- 216,000 a year, two for each of a motor's 18 stator teeth.
- It insulates one side of a steel tooth from its coil: 48 V drive, thermal class F, potted in resin afterwards.
- Datum: the motor axis, with x along the tooth and y across it from its centre line.
- Tooth: side face at y = 2.1 mm, from the shoe at x = 25.8 to the yoke at x = 32, with 0.2 mm corner radii. It is 10.5 mm long, give or take 0.3.
- Coil: from x = 26.07 to 31.73, starting at y = 2.37. It reaches y = 4.0 near the shoe and 4.55 near the yoke.
- Slot mid-line: 10° from the tooth's centre line. Resin must pass there.
- A plastic insulator on each end of the tooth has a rebate 0.9 mm high, open toward the tooth, to cover the joint.

Only 0.27 mm lies between steel and coil, too little for a moulded wall. Self-adhesive polyester film, faced with aramid paper for class F and 0.25 mm thick in all, fits, with 0.02 mm left for its adhesive. It is laser cut flat and folded hot into a channel.

The back lies on the tooth. One leg covers the shoe side out to y = 4.0 mm. The other runs along the yoke to 5.2 mm, past the outermost turn at 4.55, and stops 0.4 mm short of the slot's mid-line so that resin can flow. The folds have a 0.5 mm outside radius, which clears the tooth's 0.2 mm corners.

Length is 10.5 + 2 × 0.7 = 11.9 mm, so the film laps both insulators. A stack 0.3 mm short still leaves 10.2 + 1.8 = 12.0 mm of room. One 0.3 mm long still gets 0.55 mm of lap at each end.

The part in CadQuery (millimetres):

```python
"""Slot liner. A channel of film, stuck along one side of a tooth and over the seams to both insulators."""

import cadquery as cq

SHEET, SHEETS = 0.35, 30
CORE_L = SHEETS * SHEET
CORE_END = CORE_L / 2
TOOTH_W = 4.2
SHOE_X, YOKE_X = 25.8, 32           # the tooth's neck, from shoe to yoke
LINER, LINER_PLAY = 0.25, 0.02      # the film, and its adhesive
LINER_SHOE, LINER_YOKE = 4, 5.2     # how far its legs reach from the tooth's middle
CUFF = 0.7
COIL_IN, COIL_OUT = SHOE_X + LINER_PLAY + LINER, YOKE_X - LINER_PLAY - LINER
COIL_SEAT = TOOTH_W / 2 + LINER_PLAY + LINER

inner, outer, back = COIL_IN - LINER, COIL_OUT + LINER, COIL_SEAT - LINER
liner = (
    cq.Workplane("XY")
    .polyline([(inner, back), (outer, back), (outer, LINER_YOKE), (COIL_OUT, LINER_YOKE), (COIL_OUT, COIL_SEAT),
               (COIL_IN, COIL_SEAT), (COIL_IN, LINER_SHOE), (inner, LINER_SHOE)])
    .close()
    .extrude(CORE_END + CUFF, both=True)
    .edges("|Z").edges("<Y").fillet(2 * LINER)
    .edges("|Z").edges(cq.selectors.BoxSelector((COIL_IN - 0.01, COIL_SEAT - 0.01, -1),
                                                (COIL_OUT + 0.01, COIL_SEAT + 0.01, 1)))
    .fillet(LINER)
)

result = liner
```
